- Lower end wall of a 1:87 farmhouse, to look like rubble stone without paint.
- Datum: outer face, mid-length, ground. X along, Y up, depth inward.
- Floor: 1.6 mm thick, edge 2.05 mm deep, with a notch 4.1 mm wide and 2.05 mm deep at X = 0. The wall must locate on it in height and along X.
- Side walls: their ends slant at 45 degrees from (X ±38, depth 2) to (±39.5, 0.5). Tips 0.5 mm thick fill the last 0.5 mm to X ±40.
- Gable: 2 mm thick, stands on this wall at Y = 26.5, faces flush. A tab on its back, 5 mm wide, 1.2 mm high and 1.5 mm deep, sits at X = 0 just above the joint.
- Window, pushed in from behind at (22.3, 20.9): body 8.26 x 3.76 mm, flange 11.1 x 6.6 mm.
- Load: 10 N down on the top edge.
- 20,000 a year.

Ten newtons over a 79 x 2 mm section is under 0.1 MPa, so the joints shape this piece, not the load. It is a 2 mm panel of grey HIPS, injection moulded flat and coloured in the melt.

Ten courses of stones stand 0.25 mm proud. Their edges slope, so they leave the cavity freely. A smooth border surrounds the window.

The back does the locating. A 4 mm lug enters the floor's notch, and two ledges rest on the floor. Along the top a lip 0.9 mm thick reaches 1.5 mm behind the gable and keeps the faces flush. It has a 6 mm gap in the middle for the gable's tab.

The ends are mitred and finish in a blunt 0.5 mm edge under the side walls' tips. The opening is 8.5 x 4 mm at the back, 0.12 mm clear of the frame all round. The gate sits on the foot, out of every seam.

The model, in FreeCAD:

```python
"""Stone wall."""

import FreeCAD as App
import Part
from FreeCAD import Vector
from math import radians, sin, tan

width = 80
storey = 26.5
wall, floor_thick = 2, 1.6
land = 0.5  # blunt tip of each mitre
lip, lap = 0.9, 1.5  # the lip behind each level seam, and its reach to either side of it
draft = 1
rib_width = 0.9
rib_height = 1.5
lug = 4
gate_seat = 5  # tabs keep the gate marks off the seams: their width
batten_flank = 30
trim_height = 0.6
stone_height, stone_edge, mortar = 0.25, 0.28, 0.1
stone_shape = [(1, 0), (0.99, 0.55), (0.9, 0.9), (0.55, 1), (0, 1), (-0.55, 1), (-0.9, 0.9), (-0.99, 0.55)]
stone_shape += [(-u, -v) for u, v in stone_shape]
bed_wave, joint_lean = 0.18, 0.2
beds = [0.1, 2.1, 4.9, 8, 10.9, 13.2, 15.4, 18.1, 20.7, 23, 26.2]
joints = [
    [-37, -31, -25, -20, -14, -10, -2.5, 3, 8.5, 13, 19, 25, 31, 36],
    [-33, -28, -22.5, -18, -12, -7, -0.5, 5.5, 11, 16, 22, 27.5, 33.5, 37],
    [-37, -32, -27, -21, -16, -11, -4.5, 1.5, 7.5, 13.5, 19, 24, 29.5, 35.5],
    [-33.5, -29.5, -23.5, -18.5, -12, -6.5, -1, 4.5, 11, 17.5, 22.5, 27, 31.5, 37],
    [-36.5, -32, -27.5, -21.5, -15.5, -11, -6, -1.5, 2.5, 7, 10.5, 15, 20, 25, 30, 35],
    [-34, -29.5, -25, -19, -14, -7.5, -2, 3, 7.5, 12.5, 17, 22, 27, 32.5, 37],
    [-37, -32, -27, -22, -16, -10, -5, -0.5, 3.5, 8, 13, 19, 25, 30, 35.5],
    [-34.5, -29, -23.5, -17, -13, -8, -3, 1.5, 5.5, 10, 16.5, 28.5, 34],
    [-34, -29.5, -24, -18, -14, -10.5, -5.5, -1, 3, 7.5, 13.5, 16.5, 28.5, 31.5, 36.5],
    [-34.5, -29, -22, -15.5, -10, -3.5, 3, 9.5, 14, 19, 24.5, 30.5, 36.5]]
cellar = (8.5, 4)
cellar_at = (22.3, 20.9)
cellar_margin = (1.9, 1)


def tapered(size, places, level, height, angle, turn):
    """Rectangular blocks that start at a level and narrow away from it: downward for a turn of -90, upward for 90."""
    x, z = size[0] / 2, size[1] / 2
    inset = height * tan(radians(angle))
    blocks = []
    for px, py in places:
        block = Part.makeWedge(-x, 0, -z, inset - z, inset - x, x, height, z, z - inset, x - inset)
        block.Placement = App.Placement(Vector(px, py, level), App.Rotation(Vector(1, 0, 0), turn))
        blocks.append(block)
    return Part.makeCompound(blocks)


def sunk(size, places, top, depth, angle=draft):
    """Rectangular blocks that hang from a level and narrow downward: ribs, flanges and openings."""
    return tapered(size, places, top, depth, angle, -90)


def panel(span, top):
    """A plain wall with mitred ends."""
    tip = span / 2 - land
    end = [(span / 2 - wall, -wall), (tip, -land), (tip, 0)]
    points = [Vector(x, 0, z) for x, z in end + [(-x, z) for x, z in reversed(end)]]
    return Part.Face(Part.makePolygon(points + points[:1])).extrude(Vector(0, top, 0))


def footing(span, top):
    """The lower panel of a wall. The upper one stands on its top edge, against the lip; the floor lies under two ledges and round a lug."""
    return (
        panel(span, top)
        .fuse(sunk((span - 6 * wall, 2 * lap), [(0, top)], -wall, lip))  # lip
        .fuse(sunk((span / 3, rib_width), [(x, floor_thick + rib_width / 2) for x in (-span / 4, span / 4)], -wall, rib_height))  # ledges
        .fuse(sunk((lug, rib_width), [(0, floor_thick / 2)], -wall, rib_height))  # lug
    )


def openings(size, places, back=-wall):
    """Openings through a panel and its trim. They have their size at the panel's back and narrow outward, like their inserts."""
    return tapered(size, places, back, wall + 2 * trim_height, draft, 90)


def rubble(levels, rows, span):
    """Courses of rounded stones, with wavy beds and leaning joints."""
    def bed(k, x):
        return levels[k] + (0 < k < len(rows)) * bed_wave * (sin(0.9 * x + 2 * k) + sin(0.3 * x + k) / 2)

    def outline(k, start, end, inset, z):
        points = []
        for u, v in stone_shape:
            first, last = [x + v * joint_lean * sin(7 * x + k) for x in (start, end)]
            x = (first + last) / 2 + u * ((last - first) / 2 - inset)
            low, high = bed(k, x), bed(k + 1, x)
            points.append(Vector(x, (low + high) / 2 + v * ((high - low) / 2 - inset), z))
        spline = Part.BSplineCurve()
        spline.interpolate(Points=points, PeriodicFlag=True, Parameters=[float(i) for i in range(len(points) + 1)])
        return Part.Wire([spline.toShape()])

    edge = span / 2 - land - joint_lean
    stones = [
        Part.makeLoft([outline(k, start, end, mortar / 2, 0), outline(k, start, end, stone_edge, stone_height)], True)
        for k, row in enumerate(rows)
        for start, end in zip([-edge, *row], [*row, edge])
    ]
    return Part.makeCompound(stones)


smooth = [size + 2 * margin for size, margin in zip(cellar, cellar_margin)]
stonework = rubble(beds, joints, width).cut(
    sunk(smooth, [cellar_at], 2 * stone_height, 2 * stone_height, batten_flank)
)

result = (
    footing(width, storey)
    .cut(sunk((gate_seat + 2 * land, 4 * lap), [(0, storey)], -wall, wall, -draft))  # gap in the lip for the gable's tab
    .removeSplitter()
    .fuse(stonework)
    .cut(openings(cellar, [cellar_at]))
)
Part.show(result)
```
